- Job: by hand, push a slider with rollers onto a welding carriage's rail through springs, and draw it 10 mm off again.
- Datum: outer face of a fixed block, positive toward the rail, slider closed.
- Fixed block: 0 to 19.05 mm, threaded M8 x 1.25 right through.
- Slider: face at 29.05; recess 20.5 mm wide with its floor at 34.45; then a 10 mm bore to a slot whose face is at 47.28. The slot is open to 51.28. Two 12.7 mm dowels, pressed into the fixed block, guide the slider with 0.03 mm of play.
- Springs: two discs, 20 x 10.2 x 0.8 mm, rims together, 2.7 mm high free. They must be squeezed by 0.8 mm, which gives about 740 N.
- Hand knob: 6.35 mm bore, 12.7 mm long, 1 mm clear of the fixed block, held by an M4 set screw 6 mm from its inner face.
- Clockwise closes. It must not loosen by itself.
- Grinding dust, under cover. 200 a year.

One turned shaft does both jobs. A 14 mm collar, 2.5 mm thick, pushes on the inner edge of the springs. Its face lies at 32.55 mm, which leaves 1.9 mm for a 2.7 mm stack: the 0.8 mm of squeeze. Without a stop, 0.3 mm or a quarter turn further the springs would lie flat and the hand would load the rollers directly. Shim washers of 8 x 14 mm, 1 mm thick in all, therefore fill the gap between knob and fixed block, and the knob stops on them. They are trimmed on the rail in steps of 0.1 mm, until the knob stops two-thirds of a turn (0.83 mm) after the springs begin to resist. A rail 0.3 mm wider than that one would still press the springs flat. A clip in a groove at 48.18 mm draws the slider back. It stands 0.9 mm off the slot's face when closed, so it never takes the springs' load.

The M8 thread needs nearly nine turns for 10.9 mm, and its lead angle of about 3 degrees locks itself. A 6.2 mm relief lets the thread run out before the collar. It bears the springs' load at 740 / 30.2 = 25 MPa.

The 9.94 mm journal turns in the slider's bore with 0.06 mm of play and centres the springs; the dowels guide the slider. A 6.31 mm stub, 10 mm long, takes the knob. At the stop the washers push the knob off the stub, where a flat-ended set screw would hold it by friction alone. A hole in the stub, 2.7 mm wide and 2.5 mm deep, therefore takes a dog point. The knob's designer is asked for an M4 x 12 set screw with dog point (ISO 4028) and for the shim washers. If the hand gives 3 N m, the thread carries about 3000 / (0.2 x 8) = 1875 N, of which the springs take 740 N and the stop 1135 N. With the knob's twist, 3000 / 3.155 = 951 N, that makes 1481 N on the 2.5 mm point, or 1481 / 4.91 = 302 MPa in shear, about a third of what its hardened steel stands. The stub is the weakest section: beside the hole it is pulled at 1135 / 24.8 = 46 MPa, and twisted by the knob as well. The dog point pulls on one side, about 2.5 mm off the middle of that section, which adds 1135 x 2.5 / 13.9 = 204 MPa of bending at the hole's rim. Those 250 MPa would make annealed 303 yield, at about 240 MPa, so the bar must be cold-drawn, which yields at about 400 MPa. Stainless 303 turns freely and needs no plating on the thread. The journal and groove are turned first, and the part is then held by the journal for the threaded end and the stub's hole.

CAD program (build123d, mm):

```python
"""Release screw. Clockwise, its collar pushes the slider onto the rail through two disc springs; its clip draws the slider off.

z = 0 lies in the outer face of the fixed block, and z runs toward the rail"""

from build123d import *

CUT = Mode.SUBTRACT
END_PLAY = 0.1
DECK_W = 215.9
BEARING_BLOCK_T = 19.05
CARRIER_T, RELEASE = 22.225, 10
CARRIER_Y = DECK_W / 2 - BEARING_BLOCK_T - RELEASE - CARRIER_T
RELEASE_KNOB_GAP = 1  # filled by shim washers, on which the knob stops when the springs are squeezed
KNOB_SCREW_IN, DOG_HOLE_D, DOG_HOLE = 6, 2.7, 2.5  # the set screw's dog point holds the knob against the washers' push
RELEASE_SPRING = (20, 10.2, 0.8, 1.35)  # DIN 2093 B 20: outside, bore, thickness, free height
RELEASE_SQUEEZE = 0.8  # of two in series, which then press the rollers on with 740 N
COLLAR_T, SPRING_SEAT, CLIP_SLOT = 2.5, 5.4, 4
SPRINGS_Z = BEARING_BLOCK_T + RELEASE + SPRING_SEAT - RELEASE_SPRING[3] + RELEASE_SQUEEZE / 2
COLLAR_Z = SPRINGS_Z - RELEASE_SPRING[3] + RELEASE_SQUEEZE / 2 - COLLAR_T
RELEASE_CLIP_Z = DECK_W / 2 - CARRIER_Y - CLIP_SLOT + RELEASE_SQUEEZE + END_PLAY
THRUST_BORE = 10
SHAFT_D = 6.31


def polygon(points, plane=Plane.XY, rounds=()):
    """A sketch through points; rounds gives (corner number, radius)."""
    with BuildSketch(plane) as sketch:
        with BuildLine():
            Polyline(*points, close=True)
        make_face()
        for corner, radius in rounds:
            fillet(sketch.vertices().sort_by_distance((*points[corner], 0))[0], radius)
    return sketch.sketch


def turned(*outline, mode=Mode.ADD):
    """A body of revolution about z through (radius, z) points."""
    revolve(polygon(outline, Plane.XZ), Axis.Z, mode=mode)


def stepped(*steps, start=0, edge=0.4):
    """A shaft along z of (diameter, length) steps, with its outer corners chamfered."""
    radii = [0, *(d / 2 for d, _ in steps), 0]
    outline, z = [(0, start)], start
    for k, (d, length) in enumerate(steps):
        r = d / 2
        outline += [(r - edge, z), (r, z + edge)] if r - radii[k] > edge + 0.05 else [(r, z)]
        z += length
        outline += [(r, z - edge), (r - edge, z)] if r - radii[k + 2] > edge + 0.05 else [(r, z)]
    turned(*outline, (0, z))


def groove(d, z, width):
    turned((d / 2, z), (d, z), (d, z + width), (d / 2, z + width), mode=CUT)


stub, relief = 10, 2.5
journal = RELEASE_CLIP_Z + 3 - COLLAR_Z - COLLAR_T
with BuildPart() as screw:
    stepped((SHAFT_D, stub), (8, RELEASE_KNOB_GAP + COLLAR_Z - relief), (6.2, relief), (14, COLLAR_T), (THRUST_BORE - 0.06, journal), start=-stub - RELEASE_KNOB_GAP)
    groove(8, RELEASE_CLIP_Z, 1.05)  # DIN 6799
    with Locations((SHAFT_D / 2, 0, -RELEASE_KNOB_GAP - KNOB_SCREW_IN)):  # half of the cutter lies outside the stub
        Cylinder(DOG_HOLE_D / 2, 2 * DOG_HOLE, rotation=(0, 90, 0), mode=CUT)

result = screw.part
```
